The top cover of a tracked robot's hull, which is also its load deck. Sizes in mm, x from mid-length with the nose negative, y from the centreline.

- It closes an opening from x -340 to 277 and y ±152, on a foam seal 12 wide round it.
- Six M6 button screws at x -353, -44 and 265, y ±166, into bosses that hold the lid 2.7 off the hull.
- The hull is 356 wide. Its flat top runs from x -373 to 300, and the nose slopes away in front.
- A 2 mm steel skirt is welded under the front edge to cover the gap above the nose. Nothing may reach ahead of x -440.
- Payload 65 kg (640 N) spread over the deck, doubled in jolts. Owners drill their own fixing holes. Live 48 V cables run as near as 12 mm below the lid.
- Outdoors; 60 a year.

Owners will drill this plate wherever they like over the opening, so I keep it flat, with no ribs or pressed shapes in the way. They must take the lid off to drill it, and stay 10 mm inside the opening's edge, as the hull's top leaves no room for a nut. No screw may stand more than 8 mm below the lid: the live cables are 12 below, and a jolt takes 2 or more of that. Each hole needs a sealing washer. The lid as drawn warns of none of this, so a label on it must say so before it is sold. It is laser-cut S235, which also lets the skirt be stitched on, and is powder coated afterwards.

The load sets the thickness. For a beam over the 332 mm between screw rows, 640 N spread out gives 26.6 N m on a section 687 mm wide. At 3 mm that is 26 MPa, or 52 in a jolt, and the middle sags about 0.9 mm, or somewhat more, as the lid stands on six bosses and not on a full edge. At 2 mm it would sag over 3.

The lid is 358 mm wide, so it just covers the hull's sides. In front it runs out over the slope to a blunt point at x -425, made of four straight edges that a folded skirt can follow. The screw holes are 7.2 mm, which leaves play after coating. The outer corners have a 2 mm radius.

The model, in CadQuery:

```python
"""Deck lid."""

import cadquery as cq

COVER_HOLE = 7.2
SCREW_Y = 166
DECK_T, DECK_Y, DECK_END_X = 3, 179, 304
DECK_SCREWS = [(-353 + k * 309, y) for k in range(3) for y in (-SCREW_Y, SCREW_Y)]
PROW = [(-383, -DECK_Y), (-408, -88), (-425, 0), (-408, 88), (-383, DECK_Y)]

lid = (
    cq.Workplane("XY")
    .polyline([*PROW, (DECK_END_X, DECK_Y), (DECK_END_X, -DECK_Y)])
    .close()
    .extrude(DECK_T)
    .edges("|Z")
    .fillet(2)
    .faces(">Z")
    .workplane(origin=(0, 0, 0))
    .pushPoints(DECK_SCREWS)
    .hole(COVER_HOLE)
)

result = lid
```
